- Covers one half of a humanoid robot's hip link: the front on the left hip, described here, and the rear on the right. 1,000 a year, indoors, light knocks.
- Datum: on the hip's roll axis, which runs fore and aft. u runs outward along the pitch axis's direction, 15° below level; v is square to it, upward.
- The metal link's front face lies 34.5 mm ahead. It has a 4 mm hole, 7 deep, at u −50, v 63. A 2.9 mm tapping screw arrives from behind at u −35, v 60.
- A rear cover meets this one on the plane through the datum.
- Inboard, the pelvis cover ends at u −63.25 on that same plane, and draws back from there by 0.6° of draft, roughly as a circle of 65 mm radius about the pitch axis, at v 20. The two turn on each other.
- The leg's fork swings past the link's front face, from 25° inward of plumb to 90° outward. Its ear has a 54 mm radius about the roll axis.
- No fastener may show on this side.

The cover must hide the link, stay clear of the fork and keep an even seam while the hip turns. At 1,000 a year a mould pays, and PC-ABS takes knocks with a 2.2 mm wall.

Everything draws along the roll axis. A peg presses into the link's 4 mm hole, and a post beside it has a blind pilot hole for the screw from behind, so this cover's outside stays plain.

The inboard end is a circle about the pitch axis, not the roll axis, so the two outlines stay in line as the hip pitches. It stops at u −62.75 on the parting plane, 0.5 mm from the pelvis cover. Both edges draw back from there by 0.6° of draft, so the seam isn't even, as it must be: with the robot standing it widens to 1.9 mm at the front, and with the hip pitched 90° it is 1.2 to 1.5 mm all round. To cure that, both covers must be moulded 1 mm longer here, as the draft takes up to 0.7 mm, and then milled square to the pitch axis, this one at u −62.75 and the pelvis cover at u −63.25. That leaves 0.5 mm all round at any pitch. From this end the shape runs into a squarer body with a rounded outer end.

The opening for the fork has a radius of 57 mm, 3 more than the ear, and is swept from 5° inward of −v to 15° above u. It starts at the link's front face, so the sides behind it stay closed.

The model, in build123d:

```python
"""Hip front cover."""

import functools
import math
from bisect import bisect
from collections import namedtuple
from itertools import accumulate
from build123d import *

HIP_SEAM = 63
PLAY = 0.25  # half the gap between covers that turn on each other
X = (1, 0, 0)
Y = (0, 1, 0)
CUT = Mode.SUBTRACT


def sin(degrees):
    return math.sin(math.radians(degrees))


def cos(degrees):
    return math.cos(math.radians(degrees))


def tan(degrees):
    return math.tan(math.radians(degrees))


def turned(profile):
    """Revolves a list of (diameter, z) about Z; a third number chamfers that corner."""
    with BuildPart() as part:
        with BuildSketch(Plane.XZ):
            Polygon(*[(d / 2, z) for d, z in chamfered(profile)], align=None)
        revolve(axis=Axis.Z)
    return part.part


def chamfered(profile):
    points = []
    for before, (d, z, *size), after in zip(profile[-1:] + profile, profile, profile[1:] + profile):
        for other in (before, after) if size else ():
            run = math.hypot((other[0] - d) / 2, other[1] - z)
            points.append((d + (other[0] - d) * size[0] / run, z + (other[1] - z) * size[0] / run))
        points += [] if size else [(d, z)]
    return points


def belt(circles):
    """The outline of a belt laid anticlockwise round circles (u, v, radius); it leaves a negative one outside, and a bare point is a sharp corner."""
    circles = [(Vector(u, v), (*r, 0)[0]) for u, v, *r in circles]
    if len(circles) == 1:
        return Face(Wire.make_circle(circles[0][1], Plane(circles[0][0])))
    runs = []
    for (a, r), (b, s) in zip(circles, circles[1:] + circles[:1]):
        way = (b - a).normalized().rotate(Axis.Z, math.degrees(math.asin((r - s) / (b - a).length)))
        out = Vector(way.Y, -way.X)
        runs.append((a + out * r, b + out * s, way))
    edges = []
    for (_, end, way), (start, stop, _) in zip(runs[-1:] + runs, runs):
        edges += [Edge.make_tangent_arc(end, way, start)] if (start - end).length > 1e-6 else []
        edges += [Edge.make_line(start, stop)] if (stop - start).length > 1e-6 else []
    return Face(Wire(edges))


def box(u0, v0, u1, v1, r=0):
    return [(u0 + r, v0 + r, r), (u1 - r, v0 + r, r), (u1 - r, v1 - r, r), (u0 + r, v1 - r, r)]


def prism(plane, circles, a, b):
    return Solid.extrude(plane.offset(a) * belt(circles), plane.z_dir * (b - a))


def along_y(circles, y0, y1):
    return prism(Plane.XZ, circles, -y1, -y0)


def facing(origin, way, x_dir=None):
    return Plane(origin, x_dir or (Y if Vector(way).X else X), way)


Skin = namedtuple("Skin", "rows bottom top count", defaults=(None, None, 16))
WALL, SEAM, DRAFT, LEAN, FRONT, REAR = 2.2, 0.1, 0.6, 1.5, -1, 1


def closed(row, depth, how):
    """The rows that round off an end."""
    z, half, front, rear, n_front, n_rear, facet, shift = row
    for f in (0.12, 0.25, 0.4, 0.55, 0.7, 0.82, 0.92, 0.98, 1):
        ear = (1 - (1 - f * f) ** (n_front / 2)) ** (1 / n_front)
        wide, deep = {"dome": (f, f), "ear": (f, ear), "barrel": (1 - 0.1 * (1 - f) ** 2, f)}[how]
        full = [2 + (n - 2) * f ** 2 if how == "ear" else n for n in (n_front, n_rear)]
        yield z + depth * (1 - math.sqrt(1 - f * f)), half * wide, front * deep, rear * deep, *full, facet * wide, shift


def evenly(rows, count):
    """Rows at even steps, on curves that pass through the given ones and never overshoot them."""
    steps = [math.hypot(b[0] - a[0], max(abs(v - u) for u, v in zip(a[1:4], b[1:4]))) for a, b in zip(rows, rows[1:])]
    rates = [[(v - u) / h for u, v in zip(a, b)] for a, b, h in zip(rows, rows[1:], steps)]
    slopes = [rates[0], *([2 * p * q / (p + q) if p * q > 0 else 0 for p, q in zip(a, b)] for a, b in zip(rates, rates[1:])), rates[-1]]
    run, out = [0, *accumulate(steps)], []
    for i in range(count):
        s = i * run[-1] / (count - 1)
        k = min(bisect(run, s), len(steps)) - 1
        t, h = (s - run[k]) / steps[k], steps[k]
        out.append([(1 + 2 * t) * (1 - t) ** 2 * a + t * (1 - t) ** 2 * h * p + t * t * (3 - 2 * t) * b + t * t * (t - 1) * h * q
                    for a, b, p, q in zip(rows[k], rows[k + 1], slopes[k], slopes[k + 1])])
    return out


def stations(skin, inset=0):
    """The sections of a skin, or of the surface that lies so far inside it."""
    rows = [(*r, 0, 0)[:8] for r in skin.rows]
    if skin.bottom:
        rows = [*closed(rows[0], *skin.bottom), *rows[1:]]
    if skin.top:
        rows = [*rows[:-1], *reversed(list(closed(rows[-1], -skin.top[0], skin.top[1])))]
    if not inset:
        return evenly(rows, skin.count)
    fine = evenly(rows, 240)
    heights, (z0, z1) = [r[0] for r in fine], (fine[0][0], fine[-1][0])

    def at(z):
        k = max(min(bisect(heights, z), len(fine) - 1), 1)
        return [a + (b - a) * (z - heights[k - 1]) / (heights[k] - heights[k - 1]) for a, b in zip(fine[k - 1], fine[k])]

    low, high, inner = z0 + (inset if skin.bottom else -1), z1 - (inset if skin.top else -1), []
    for row in fine[::3] + fine[-1:]:
        z = low + (row[0] - z0) * (high - low) / (z1 - z0)
        near = [(at(z + inset * sin(a)), inset * cos(a)) for a in range(-90, 91, 15)]
        left, right, front, rear = (max(min(size(r) - less for r, less in near), floor) for size, floor in (
            (lambda r: r[1] - r[7], -99), (lambda r: r[1] + r[7], -99), (lambda r: r[2], 1), (lambda r: r[3], 1)))
        inner.append((z, (left + right) / 2, front, rear, *at(z)[4:7], (right - left) / 2))
    return evenly(inner, skin.count)


def outline(row, side, slope):
    """The control points of one half of a section. It runs 2 past the parting, and leans in by the draft."""
    z, half, front, rear, n_front, n_rear, facet, shift = row
    deep, n, facet = (front, n_front, min(facet, 0.8 * half)) if side == FRONT else (rear, n_rear, 0)
    lean = min(slope * deep, 0.5 * half)
    last = math.acos((facet / half) ** (n / 2))
    fine = [(math.cos(last * k / 80) ** (2 / n) if k < 80 or facet else 0, math.sin(last * k / 80) ** (2 / n) / math.sin(last) ** (2 / n)) for k in range(81)]
    fine = [((half - lean * v) * u, deep * v) for u, v in fine]
    run = [0, *accumulate(math.dist(a, b) for a, b in zip(fine, fine[1:]))]
    points = [(half + 2 * lean / deep, -2)]
    for share in (0.09, 0.3, 0.52, 0.74, 0.92) if facet else (0.07, 0.26, 0.44, 0.62, 0.81):
        k = bisect(run, share * run[-1])
        points.append(tuple(a + (b - a) * (share * run[-1] - run[k - 1]) / (run[k] - run[k - 1]) for a, b in zip(fine[k - 1], fine[k])))
    points += [fine[-1], (0.8 * fine[-1][0], deep * 1.008)] if facet else []
    points += [(0, deep * (1.02 if facet else 1.003))] + [(-x, y) for x, y in points[::-1]]
    return [(shift + x, side * y, z) for x, y in points]


def outlines(skin, side, inset=0):
    rows = stations(skin, inset)
    near = [(rows[max(k - 1, 0)], rows[min(k + 1, len(rows) - 1)]) for k in range(len(rows))]
    steep = [min(math.hypot(1, (abs(b[1] - a[1]) + abs(b[7] - a[7])) / (b[0] - a[0])), 4) for a, b in near]
    return [outline(row, side, tan(LEAN) * s) for row, s in zip(rows, steep)]


def spline(points):
    spans = len(points) - 3
    return Edge.make_bspline(points, [0] * 3 + list(range(spans + 1)) + [spans] * 3, 3)


@functools.cache
def lofted(skin, side, inset=0):
    """One half of a skin as a solid, or what lies so far inside it."""
    wires = []
    for k, (first, *middle, last) in enumerate(outlines(skin, side, inset)):
        tip = tan(0.8) * (bool(skin.bottom) * max(1 - k / 3, 0) - bool(skin.top) * max(1 - (skin.count - 1 - k) / 3, 0))  # a closed end has draft too
        first, last = ((x, y - side * inset / 2, z) for x, y, z in (first, last))
        points = [(x, y, z + tip * side * y) for x, y, z in (first, *middle, last)]
        wires.append(Wire([spline(points), Edge.make_line(points[-1], points[0])]))
    return Solid.make_loft(wires)


Shell = namedtuple("Shell", "skin side windows ribs notches inset seam pods", defaults=((), (), (), 0, SEAM, ()))
POST, PILOT, WELL, PEG = 5.8, 2.35, 6.4, 4  # boss and pilot hole for a 2.9 screw, well for its head, locating peg


def window(circles, side, start=-8, end=130):
    """An outline on the parting, drawn out along the pull with draft, so that it grows."""
    ends = [Plane.XZ.offset(-side * y) * belt(grown(circles, y * tan(DRAFT))) for y in (start, end)]
    return Solid.make_loft([face.outer_wire() for face in ends], ruled=True)


def grown(circles, by):
    """An outline moved outward all round; its sharp corners stay sharp."""
    out = []
    for before, (u, v, *r), after in zip(circles[-1:] + circles, circles, circles[1:] + circles):
        if r and r[0]:
            out.append((u, v, r[0] + by))
        else:
            a, b = Vector(u - before[0], v - before[1]).normalized(), Vector(after[0] - u, after[1] - v).normalized()
            shift = Vector(a.Y + b.Y, -a.X - b.X) * (by / (1 + a.dot(b)))
            out.append((u + shift.X, v + shift.Y))
    return out


def trim(z, way, side):
    """Cuts an open end off square: all that lies above (1) or below (-1) z."""
    return window(box(-300, min(z, z + way * 40), 300, max(z, z + way * 40)), side)


def pin(x, z, side, profile):
    """A round feature along the pull, from (diameter, distance from the parting) pairs."""
    return facing((x, 0, z), (0, side, 0)).location * turned([(0, profile[0][1]), *profile, (0, profile[-1][1])])


def boss(skin, side, x, z, face):
    """A post from the wall to a face of the frame, with a pilot hole that is cored nearly to the wall: its rib and its notch."""
    solid, slope = lofted(skin, side), 2 * tan(0.6)
    wall = min(side * p.Y for dx in (-1.2, 1.2) for p, _ in solid.find_intersection_points(Axis((x + dx, 0, z), Y)) if side * p.Y > 0)
    deep = min(wall - 2.6, face + 22)
    return pin(x, z, side, [(POST, face), (POST + 130 * slope, face + 130)]), pin(x, z, side, [(PILOT + slope, face - 1), (PILOT - (deep - face) * slope, deep)])


def well(side, x, z, face):
    """A tube from the wall to a face of the frame, with a floor for a screw's head: its rib and its window."""
    slope = 2 * tan(DRAFT)
    return (pin(x, z, side, [(WELL + 3, face), (WELL + 3 + 130 * slope, face + 130)]),
            pin(x, z, side, [(3.3, face - 0.5), (3.4, face + 2), (WELL, face + 2), (WELL + 130 * slope, face + 130)]))


def peg(side, x, z, face, deep=6):
    """A peg that is pressed into the frame, up to its shoulder."""
    return pin(x, z, side, [(PEG - 0.6, face - deep), (PEG + 0.08, face - deep + 1), (PEG + 0.08, face), (PEG + 0.3, face), (PEG + 0.3 + 260 * tan(0.55), face + 130)])


HIP = Skin(((-67, 65, 65, 65, 2, 2, 0, -20), (-52, 66, 65, 65, 2.1, 2.1, 0, -19), (-35, 65, 60, 60, 2.8, 2.8, 0, -14), (-15, 60, 55, 55, 4.4, 4.4, 0, -6), (56, 56, 51, 51, 6, 6)), None, (56, "ear"))
HIP_PEG = (-50, 63)
HIP_COVER_POST = (-35, 60)
HIP_COVER_FACES = (34.5, 31, 1)


def posted(skin, side, posts, face, screw_side=REAR):
    """Ribs, windows and notches of the posts that clamp two half shells on a frame: wells on one side, bosses on the other."""
    pairs = [well(side, x, z, face) if side == screw_side else boss(skin, side, x, z, face) for x, z in posts]
    ribs, holes = [a for a, _ in pairs], [b for _, b in pairs]
    return (ribs, holes, []) if side == screw_side else (ribs, [], holes)


def link_cover(skin, side, seam, ear, sweep, peg_at, post_at, faces):
    """The cover of a link, from the datum on its roll axis: Z is the brief's u, X is -v and Y runs rearward; the fork's ear sweeps its window."""
    reach, (front, rear, lobe) = [(0, 0, ear), *[(100 * cos(a), 100 * sin(a), ear) for a in sweep]], faces
    ribs, windows, notches = posted(skin, side, [(-post_at[1], post_at[0])], front if side == FRONT else lobe)
    return Shell(skin, side, [trim(-seam + PLAY, -1, side), window(reach, side, front), *windows], [*ribs, peg(side, -peg_at[1], peg_at[0], front if side == FRONT else rear)], notches)


def hip_cover(side):
    return link_cover(HIP, side, HIP_SEAM, 57, (-5, 105), HIP_PEG, HIP_COVER_POST, HIP_COVER_FACES)


shell = hip_cover(FRONT)

with BuildPart() as room:
    add(lofted(shell.skin, shell.side, shell.inset + WALL))
    if shell.ribs:
        add(shell.ribs, mode=CUT)
with BuildPart() as part:
    add([lofted(shell.skin, shell.side, shell.inset), *shell.pods])
    add(room.part, mode=CUT)
    add([along_y(box(-600, -600, 600, 600), *sorted((shell.side * shell.seam, -shell.side * 20))), *shell.windows, *shell.notches], mode=CUT)

result = part.part
```
